- Holds a lithium pack, 90 x 46 x 17 mm and 170 g, across the body of a small robot. Pack and tray are drawn out together to the right, by hand, and charged together.
- Datum: pack centre on the body's floor, X forward, Y left.
- Room: 23 mm between floor and roof, shared with a separate lid; x from −29 to 25.8. At the left a button's body comes in as far as (11, 48).
- Two M3 thumb screws come up through the floor at (−5, −53) and (17, −53), reaching 4 mm above it.
- Two 3.5 mm wires leave the right end side by side at x 6, 9.7 mm above the floor.
- The lid must come off with a screwdriver, again and again. It needs 6 mm of the height, and the pack needs 3 mm free above it to swell.
- Ten a year.

Ten a year with no mould means printing, and PETG is tough enough for a box that is handled daily. It prints on its floor without supports under the pack.

I keep tray and lid to 22.5 mm so that they slide in the 23 mm gap. The rim is then at 16.5. Pack and swelling room leave 2.5 mm, so the floor is 1.25 mm. The walls are 2 mm, with 0.3 mm play round the pack.

Two lugs at the right end take the thumb screws and are also the grip for drawing the tray out. One rises to the rim as a post for the lid. The other post stands at the left end at x −5, clear of the button. All four screw places get brass inserts, since printed threads would wear.

A lip, 0.9 thick and 1.5 high, locates the lid. The wires leave by a notch 8 mm wide, open at the top so that they drop in with the pack. The bottom edge is chamfered 0.5 mm to start easily.

The model, in build123d:

```python
"""Battery tray. Floor and walls round the pack. Its lugs take the thumb screws, and are the grip that it is drawn out by."""

from build123d import *

PLATE_GAP = 23
BATTERY_LENGTH = 90
BATTERY_WIDTH = 46
BATTERY_HEIGHT = 17
SWELL_ROOM = 3  # between the pack and the lid; an aged pack grows by a tenth, 1.7
TRAY_WALL, TRAY_R, TRAY_PLAY, TRAY_ROOM = 2, 4, 0.3, 0.5  # TRAY_PLAY: round the pack; TRAY_ROOM: round the tray
TRAY_LENGTH, TRAY_WIDTH = (size + 2 * (TRAY_PLAY + TRAY_WALL) for size in (BATTERY_LENGTH, BATTERY_WIDTH))
TRAY_HEIGHT = PLATE_GAP - TRAY_ROOM  # with its lid
TRAY_SKIN = (TRAY_HEIGHT - BATTERY_HEIGHT - SWELL_ROOM) / 2  # floor and roof
TRAY_LEAD_IN = 0.5
LID_HEIGHT = 6
RIM_HEIGHT = TRAY_HEIGHT - LID_HEIGHT
LIP_THICK = 0.9
LIP_HEIGHT = 1.5
LUG_D, LUG_HEIGHT, LUGS = 11, 7, ((-5, -53), (17, -53))
POST_D, POSTS = 10, (LUGS[0], (-5, 51))  # for the lid's screws
INSERT_HOLE_DEPTH = 5.5
WIRE_NOTCH_X = 6
WIRE_NOTCH_WIDTH = 8
INSERT_D = 4
FLIP = Rot(180, 0, 0)
STANDING, HANGING = (Align.CENTER, Align.CENTER, Align.MIN), (Align.CENTER, Align.CENTER, Align.MAX)
INSERTS = [*(Pos(x, y) * FLIP for x, y in LUGS), *(Pos(x, y, RIM_HEIGHT) for x, y in POSTS)]  # in the tray: for the thumb screws, then the lid's


def tray_sketch(inset=0, lugs=(), d=POST_D):
    """The tray's outline, drawn in by inset, with round-ended lugs on its ends."""
    with BuildSketch() as sketch:
        RectangleRounded(TRAY_WIDTH - 2 * inset, TRAY_LENGTH - 2 * inset, TRAY_R - inset)
        for x, y in lugs:
            with Locations((x, y / 2)):
                SlotCenterToCenter(abs(y), d, rotation=90)
    return sketch.sketch


walls, foot, lip, room = tray_sketch(0, POSTS), tray_sketch(0, LUGS, LUG_D), tray_sketch(TRAY_WALL - LIP_THICK), tray_sketch(TRAY_WALL)
with BuildPart() as tray:
    extrude(walls, RIM_HEIGHT)
    extrude(foot, LUG_HEIGHT)
    chamfer(tray.faces().sort_by(Axis.Z)[0].edges(), TRAY_LEAD_IN)
    extrude(lip, RIM_HEIGHT + LIP_HEIGHT)
    extrude(Pos(0, 0, TRAY_SKIN) * room, TRAY_HEIGHT, mode=Mode.SUBTRACT)
    with Locations((WIRE_NOTCH_X, -TRAY_LENGTH / 2, LUG_HEIGHT)):
        Box(WIRE_NOTCH_WIDTH, 4 * TRAY_WALL, TRAY_HEIGHT, align=STANDING, mode=Mode.SUBTRACT)
    with Locations(*INSERTS):
        Cylinder(INSERT_D / 2, INSERT_HOLE_DEPTH, align=HANGING, mode=Mode.SUBTRACT)

result = tray.part
```
